At each end station of a hanging boat-shaped sculpture, one piece ties the mechanism's frame to both wooden hull sides and takes the hanging eyes. Measure from the station's mid-plane, the hull's centreline and the shoulder height. The frame plate's outer face lies 16 mm toward the hull's end, with M3 threads at x = ±16 and ±56, z = 79; the frame's top is at z = 84. The hull sides' inner faces are 72.3 mm from the centreline at the mid-plane and close in by 3.3 degrees toward the end; their M3 screws come through at z = 82 and 99 on the mid-plane. The deck rests at z = 87.5, and M4 eye bolts pass through it at x = ±38 on the mid-plane. One eye may have to carry 60 N. It's dry indoors, and 24 are made a year.

Three directions of fastening at 24 a year point to one folded sheet: 1.5 mm 5052-H32, which folds at a 1.5 mm inside radius without cracking. It is cut by laser, folded and painted.

The web lies on the frame plate, from z = 63.5 to 87.5. A shelf 120 mm wide folds over the frame, 2 mm clear of its top, and puts the eye holes on the mid-plane. With 60 N on one eye, 14.5 mm from the bend, and half the shelf's width working, the stress is 60 × 14.5 / (60 × 1.5² / 6) = 39 MPa, far below yield.

The two ears fold by 86.7 degrees, not 90, so they lie flat on the converging hull sides. They rise to z = 105 to hold the upper screw. Holes for clinch nuts, 4.2 mm in the ears and 5.4 mm in the shelf, give full threads in thin sheet.

The part in FreeCAD (millimetres):

```python
"""End cross bar, lying on the outer face of its web: y is the height over the shoulders, and the station's mid-plane is at z = 17.5."""

import math
import FreeCAD as App
import Part
from FreeCAD import Vector

STATION = 450  # from one pair of wings to the next
M3 = 3
M4 = 4
M3_CLEAR = 3.4
CLINCH_HOLE = {M3: 4.2, M4: 5.4}
PLATE_T, PLATE_GAP = 3, 26
PLATE_IN = PLATE_GAP / 2
PLATE_OUT = PLATE_IN + PLATE_T
BAR_SCREW_X, BAR_SCREW_Z = (-56, -16, 16, 56), 79
RAIL_X = 96
RAIL_FLAT = 22
BAY_ANGLE, BAY_ROLL = 3.3, 600
EAR_SCREW_Z = (82, 99)
BRACKET_T, BRACKET_BEND = 1.5, 1.5  # sheet thickness and inside bend radius
BAR_BOTTOM, BAR_TOP = 63.5, 87.5
EAR_L, EAR_TOP = 24, 105
EYE_X = 38
DECK_PAD = 60


def sin(degrees):
    return math.sin(math.radians(degrees))


def cos(degrees):
    return math.cos(math.radians(degrees))


def tan(degrees):
    return math.tan(math.radians(degrees))


def heading(a, b):
    return math.degrees(math.atan2(b[1] - a[1], b[0] - a[0]))


def plate(outline):
    """A flat piece of the sheet."""
    points = [Vector(x, y, 0) for x, y in outline]
    return Part.Face(Part.makePolygon(points + points[:1])).extrude(Vector(0, 0, BRACKET_T))


def round_corners(solid, radius):
    """Rounds the corners of a flange that are clear of its bend."""
    corners = [e for e in solid.Edges if e.BoundBox.ZLength > BRACKET_T / 2 and e.CenterOfMass.y > 1]
    return solid.makeFillet(radius, corners)


def drill(solid, holes, diameter):
    for x, y in holes:
        solid = solid.cut(Part.makeCylinder(diameter / 2, BRACKET_T + 2, Vector(x, y, -1)))
    return solid


def fold(a, b, angle, flange):
    """The bend along the edge from a to b, and the flange on it."""
    length = math.dist(a, b)
    centre, axis = Vector(0, 0, BRACKET_T + BRACKET_BEND), Vector(1, 0, 0)
    section = Part.Face(Part.makePolygon([
        Vector(0, 0, 0), Vector(length, 0, 0), Vector(length, 0, BRACKET_T), Vector(0, 0, BRACKET_T), Vector(0, 0, 0)]))
    bend = section.revolve(centre, axis, angle)
    folded = bend.fuse(flange.rotated(centre, axis, angle))
    edge = App.Placement(Vector(a[0], a[1], 0), App.Rotation(Vector(0, 0, 1), heading(a, b)))
    return folded.transformed(edge.toMatrix())


# The inner face of the rail at the station
bay_x = RAIL_X - BAY_ROLL * (1 - cos(BAY_ANGLE))
bay_y = RAIL_FLAT + BAY_ROLL * sin(BAY_ANGLE)
rail_x = bay_x - (STATION - bay_y) * tan(BAY_ANGLE)

setback, splay = BRACKET_T + BRACKET_BEND, BAY_ANGLE
half = rail_x - (PLATE_OUT + BRACKET_T) * tan(splay) - setback * tan((90 - splay) / 2)
top, ear_top = BAR_TOP - setback, BAR_TOP - 2 * setback

# Web
right = [(half, BAR_BOTTOM), (half, ear_top), (half - setback, ear_top), (half - setback, top)]
left = [(-x, y) for x, y in reversed(right)]
web = drill(plate(right + left), [(x, BAR_SCREW_Z) for x in BAR_SCREW_X], M3_CLEAR)

# Shelf
shelf_l = 2 * PLATE_OUT - BRACKET_BEND
face = round_corners(plate([(0, 0), (2 * DECK_PAD, 0), (2 * DECK_PAD, shelf_l), (0, shelf_l)]), 3)
face = drill(face, [(DECK_PAD + x, PLATE_OUT - BRACKET_BEND) for x in (-EYE_X, EYE_X)], CLINCH_HOLE[M4])
flanges = [fold((-DECK_PAD, top), (DECK_PAD, top), 90, face)]

# Ears, against the rails
angle = 90 - splay
screw_y = (rail_x - half) * cos(angle) + (PLATE_OUT + BRACKET_T - setback) * sin(angle)  # on the station's mid-plane
for side in (-1, 1):
    a, b = [(side * half, ear_top), (side * half, BAR_BOTTOM)][::side]
    low, root, high = [side * (a[1] - z) for z in (BAR_BOTTOM, ear_top, EAR_TOP)]
    outline = [(low, 0), (root, 0), (root, EAR_L / 4), (high, EAR_L / 4), (high, EAR_L), (low, EAR_L)]
    face = round_corners(plate(outline), 2)
    face = drill(face, [(side * (a[1] - z), screw_y) for z in EAR_SCREW_Z], CLINCH_HOLE[M3])
    flanges.append(fold(a, b, angle, face))

result = web.multiFuse(flanges).removeSplitter()
Part.show(result)
```
